In a robot's lift, two upright cheeks hang from a carriage and run on rails at their outer sides. We need a tie between them, so that carriage, cheeks and tie make a closed frame. Sixty a year.

The cheeks are 20 mm thick, with their middles 120 mm apart. Each has two M8 threads in its edge, 32 mm apart in height. Take the lower threads as zero height. From 16 mm upward a round drive, 96 mm across, hangs midway between the cheeks; at the cheeks' edges it still reaches 42 mm to each side of the middle. A motor stands 26 mm off the cheeks' edges. The arm above brings a moment of 113 N m that tries to tilt the carriage toward one rail, and the tie must be stiff against it.

Stiffness in its own plane is what counts, so I use a flat plate on the cheeks' edges, milled from 10 mm 6061. It is U-shaped. A web 48 mm deep joins the cheeks below the drive, and two horns rise beside it to the upper screws. The gap between the horns is 94 mm, which clears the drive by 5 mm on each side; the web ends 2 mm below it.

Each cheek gets two M8 screws, because one alone would let the joint turn. The tie would then only keep the cheeks' distance, and both could still lean the same way, held by nothing but their own stiffness in bending. If each side took half the moment, the upper screw would push with 56.5 / 0.032 = 1,770 N. At the root of the 23 mm horn, 18 mm lower, that bends the metal to about 36 MPa, so strength is no concern.

The 9 mm holes leave room for the cheeks to find their own distance on the rails before the screws are tightened. All corners have an 8 mm radius, which suits a large cutter.

The model, in build123d:

```python
"""Brace. Closes cheeks and carriage to a frame, so that a moment toward a rail is mostly push and pull in the cheeks: 113 N m tilts the column that stands on the carriage by 0.55 mrad.
Drawn lying down: y is height, from the plate's lower edge, 34 mm below the cheeks' lower threads; z = 0 lies on the cheeks' edges.
BRACE_Z, BRACE_WEB_TOP, BRACE_TOP and BRACE_BOLT_Z are heights from the robot's underside, where the lower threads are at 90."""

from typing import NamedTuple
from build123d import *

DOWEL_TRAVEL = 0.3  # each way, along a dowel's slot
PITCH = {3: 0.5, 4: 0.7, 5: 0.8, 6: 1, 8: 1.25}
CLEARANCE = {3: 3.4, 4: 4.5, 5: 5.5, 6: 6.6, 8: 9}
COUNTERBORE = {3: 6.5, 4: 8, 5: 10, 6: 11}
SUNK_HEAD = 2.24  # ISO 10642 head, in diameters
CHEEK_IN = 50
CHEEK_T = 20
BRACE_T, BRACE_Z, BRACE_WEB_TOP, BRACE_TOP, BRACE_GAP, BRACE_BOLT_Z = 10, 56, 104, 132, 94, (90, 122)
CHEEK_MID = CHEEK_IN + CHEEK_T / 2


class Holes(NamedTuple):
    """Like holes. Each place is a mouth, with its z pointing out of the metal."""
    kind: str
    size: float
    depth: float
    places: list
    through: bool = True
    sunk: float = 0

    @property
    def seats(self):
        """Where the screws' heads bear."""
        return [place * Pos(0, 0, -self.sunk) for place in self.places]


def drilled(d, depth, places, through=True):
    return Holes("drill", d, depth, places, through)


def clearance(size, depth, places):
    return drilled(CLEARANCE[size], depth, places)


def on_top(points, z):
    return [Pos(x, y, z) for x, y in points]


def slot_mouths(holes):
    return [slot((-DOWEL_TRAVEL, 0), (DOWEL_TRAVEL, 0), holes.size).moved(place) for place in holes.places]


FROM_MOUTH = (Align.CENTER, Align.CENTER, Align.MAX)


def drill(*sets):
    """Cuts sets of holes in the part that is being built."""
    for holes in sets:
        size, screw_passes = holes.size, holes.kind in ("counterbore", "countersink")
        if holes.kind == "slot":
            for mouth in slot_mouths(holes):
                extrude(mouth, -holes.depth, mode=Mode.SUBTRACT)
            continue
        with Locations(*holes.places):
            Cylinder((CLEARANCE[size] if screw_passes else size) / 2, holes.depth, align=FROM_MOUTH, mode=Mode.SUBTRACT)
            if holes.kind == "counterbore":
                Cylinder(COUNTERBORE[size] / 2, holes.sunk, align=FROM_MOUTH, mode=Mode.SUBTRACT)
            elif holes.kind == "countersink":
                Cone(size / 2, SUNK_HEAD * size / 2, (SUNK_HEAD - 1) * size / 2, align=FROM_MOUTH, mode=Mode.SUBTRACT)
            elif holes.kind == "tap" and not holes.through:
                Cylinder((size - PITCH[size]) / 2, holes.depth + 3 * PITCH[size], align=FROM_MOUTH, mode=Mode.SUBTRACT)
            elif holes.kind == "ream" and not holes.through:
                Cylinder(round(size - 0.2, 1) / 2, holes.depth + 1, align=FROM_MOUTH, mode=Mode.SUBTRACT)


def slot(start, end, width):
    with BuildSketch() as sketch:
        SlotCenterPoint(((start[0] + end[0]) / 2, (start[1] + end[1]) / 2), end, width)
    return sketch.sketch


CHEEK_OUT = CHEEK_IN + CHEEK_T
BRACE_HOLES = clearance(8, BRACE_T, on_top([(side * CHEEK_MID, z - BRACE_Z) for side in (-1, 1) for z in BRACE_BOLT_Z], BRACE_T))


def brace_outline():
    """Its horns stand either side of the turn drive."""
    with BuildSketch() as sketch:
        Rectangle(2 * CHEEK_OUT, BRACE_TOP - BRACE_Z, align=(Align.CENTER, Align.MIN))
        with Locations((0, BRACE_WEB_TOP - BRACE_Z)):
            Rectangle(BRACE_GAP, BRACE_TOP, align=(Align.CENTER, Align.MIN), mode=Mode.SUBTRACT)
        fillet(sketch.vertices(), 8)
    return sketch.sketch


with BuildPart() as brace:
    extrude(brace_outline(), BRACE_T)
    drill(BRACE_HOLES)

result = brace.part
```
